- Upright between a sideboard's left cupboard and its drawer bay.
- Datum: the bay-side face, lower edge, cabinet mid-depth; u to the rear, h up.
- Floor at h = 0, top at h = 558. Each holds 34 mm cam bolts at u = ±108 (15 x 12 cams, turned from the bay) and 8 x 30 dowels at u = ±140 with 12 mm of bore there, all 8 mm behind the bay face.
- Three drawer slides on the bay face: 4 x 10 screws through 1 mm rails at u = -142, -14, 146, h = 68, 253, 438. The bay's width must hold within ±0.25 mm.
- Shelf pins on the cupboard face, 5 mm, entering 7.5 mm: u = -142 and 147, h = 199 to 359 in steps of 32. The shelf ends 18 mm from the bay face.
- Back: 3 mm sheet against the rear edge at u = 184, 3.5 x 16 screws at h = 87, 215, 343, 471.
- Front edge at u = -179 with a 1 mm band; 8 mm door bumpers stick to it, centred 11 mm from the bay face.
- Load 470 N down. 3,000 a year, plus mirrored ones.

The bay's width matters most, so I bore the cams' and slides' holes from the bay face and measure the edge bores from it too. A board that comes thick or thin then grows into the cupboard and leaves the slides alone.

The bumpers need 15 mm of front edge and the shelf allows 18, so 16 mm foil-faced MDF fits. It leaves 3.5 mm behind the 12.5 mm cam bores.

Slide pilots go 9.5 mm deep from one face and pin bores 10 mm from the other. Together that is more than the board, so they must not meet. The closest pair, at heights 253 and 263, leaves 6 mm between the bores.

The rear edge gets four 2.5 mm pilots, 15 mm deep, in the middle of the thickness. The board is sawn, then bored in both faces and in the edges.

The model, in CadQuery:

```python
"""Left divider."""

import cadquery as cq

DEPTH = 394
HEIGHT = 787
CLEAR = 185  # floor to underside
SLAB_T = 22
BAND_T = 1  # edge band on the front edges, within the overall depth
BOARD_T = 16
THIN_T, BACK_INSET = 3, 10  # back
OPEN_H = HEIGHT - CLEAR - 2 * SLAB_T
SILL = CLEAR + SLAB_T
BACK_Y = DEPTH / 2 - BACK_INSET - THIN_T  # the back's inner face
FRONT_T = 16
GAP = 3
FRONT_H = (OPEN_H - 4 * GAP) / 3
DOOR_Z = SILL + OPEN_H / 2
DRAWER_ZS = [DOOR_Z + k * (FRONT_H + GAP) for k in (1, 0, -1)]
FRONT_Y = FRONT_T - DEPTH / 2  # the fronts' back faces
BUMPER_H = 2
DIVIDER_Y = FRONT_Y + BUMPER_H  # the dividers' front edges
DOWEL_EDGE = (8, 20)
CAM_BORE = (15.2, 12.5)
BOLT_WAY = (7, 30)
PIN_BORE = (5, 10)  # system 32 shelf pin
SLIDE_PILOT = (3, 9.5)
BACK_PILOT = (2.5, 15)
JOINT_IN = 8
CAM_B = 34
CAM_YS, DOWEL_YS, BACK_SCREW_PITCH = (-108, 108), (-140, 140), 128
UPRIGHT_ENDS = [(0, -1), (OPEN_H, 1)]  # lower and upper edge, and the way that each looks
CAMS = [(y, h - n * CAM_B) for h, n in UPRIGHT_ENDS for y in CAM_YS]
BACK_SCREW_HS = [OPEN_H / 2 + (k - 1.5) * BACK_SCREW_PITCH for k in range(4)]
PIN_INSET = 37
PIN_PITCH = 32
PIN_HS = [OPEN_H / 2 + (k - 2.5) * PIN_PITCH for k in range(6)]  # the middle slides' screws lie between two of these holes
PIN_YS = (DIVIDER_Y + PIN_INSET, BACK_Y - PIN_INSET)
PIN_HOLES = [(y, h) for y in PIN_YS for h in PIN_HS]
OUTER_HOLES = (37, 165, 325)
BOX_DROP = 26
BOX_ZS = [z - BOX_DROP for z in DRAWER_ZS]
OUTER_SCREWS = [(DIVIDER_Y + u, z - SILL) for z in BOX_ZS for u in OUTER_HOLES]


def upright(front, rear, thickness):
    """Every board lies with its main bored face on z = 0."""
    body = (
        cq.Workplane("XY", origin=(front + BAND_T, 0, -thickness))
        .box(rear - front - BAND_T, OPEN_H, thickness, centered=False)
        .copyWorkplane(cq.Workplane("XY"))
        .pushPoints(CAMS)
        .hole(*CAM_BORE)
    )
    for h, n in UPRIGHT_ENDS:
        edge = cq.Workplane(cq.Plane((0, h, -JOINT_IN), (1, 0, 0), (0, n, 0)))
        body = (
            body.copyWorkplane(edge)
            .pushPoints([(y, 0) for y in CAM_YS])
            .hole(*BOLT_WAY)
            .copyWorkplane(edge)
            .pushPoints([(y, 0) for y in DOWEL_YS])
            .hole(*DOWEL_EDGE)
        )
    return body


underside = cq.Workplane(cq.Plane((0, 0, -BOARD_T), (1, 0, 0), (0, 0, -1)))
rear_edge = cq.Workplane("YZ", origin=(BACK_Y, 0, -BOARD_T / 2))

result = (
    upright(DIVIDER_Y, BACK_Y, BOARD_T)
    .copyWorkplane(cq.Workplane("XY"))
    .pushPoints(OUTER_SCREWS)
    .hole(*SLIDE_PILOT)
    .copyWorkplane(underside)
    .pushPoints([(y, -h) for y, h in PIN_HOLES])
    .hole(*PIN_BORE)
    .copyWorkplane(rear_edge)
    .pushPoints([(h, 0) for h in BACK_SCREW_HS])
    .hole(*BACK_PILOT)
)
```
